- Keeps dust and coolant mist (IP54) out between a robot's elbow casting and its nylon rear cap.
- Datum: centre of the casting's window, y across, z up. The window is 104 x 154 mm with corners of 44 mm radius. At least 11.5 mm of flat face surrounds it.
- Four M3 screws at (±30, 79) and (±57.5, -22). Round each, a 6 mm foot of the cap stands on the casting and holds the cap 2 mm off it.
- The cap is a thin shell, and its screws are tightened to only 0.1 N m.
- It is opened for service and closed again.
- 150 pieces a year.

With four lightly tightened screws and a soft shell there is little force to spread over a long joint. Solid rubber would bend the cap between its screws. Closed-cell foam yields easily: 3 mm sheet, which the cap's feet stop at 2 mm.

The inner edge follows the window. The outer edge runs parallel, 11.1 mm further out, and stays 0.4 mm inside the narrowest part of the face. That makes a ring of about 126 x 176 mm, cut by laser.

Four 6.4 mm holes let the feet through. Beside the lower pair 2.3 mm of foam remain toward the window. The upper pair lies close to the outer edge, with 0.9 mm left there, so the seal depends on the 3.8 mm on their inner side.

The part in CadQuery (millimetres):

```python
"""Elbow gasket, drawn flat: x here is the brief's y, y is its z, and the sheet's thickness runs along z."""

import cadquery as cq

SEAM = 0.4
FOAM_SHEET = 3


def centred(wide, high, r):
    """A sheet-thick rectangle with round corners, standing on the XY plane."""
    return cq.Workplane("XY").rect(wide, high).extrude(FOAM_SHEET).edges("|Z").fillet(r)


BOSS_FOOT = 3  # wider than its screw: it passes through the foam, and sets the squeeze
FORK_ROOM = 3.5  # between each side of the elbow casting and the fork in which it swings
GAP_3 = 67
BALL_HALF = GAP_3 - FORK_ROOM
BACK_HALF = 52
BACK_WINDOW = (2 * BACK_HALF, 154, 44)
CAP_SCREWS = [(s * y, z) for y, z in ((30, 79), (57.5, -22)) for s in (1, -1)]
thread = 3

hole = thread + BOSS_FOOT + SEAM
wide, high, r = BACK_WINDOW
band = BALL_HALF - BACK_HALF - SEAM

seal = (
    centred(wide + 2 * band, high + 2 * band, r + band)
    .cut(centred(wide, high, r))
    .cut(cq.Workplane("XY").pushPoints(CAP_SCREWS).circle(hole / 2).extrude(FOAM_SHEET))
)

result = seal
```
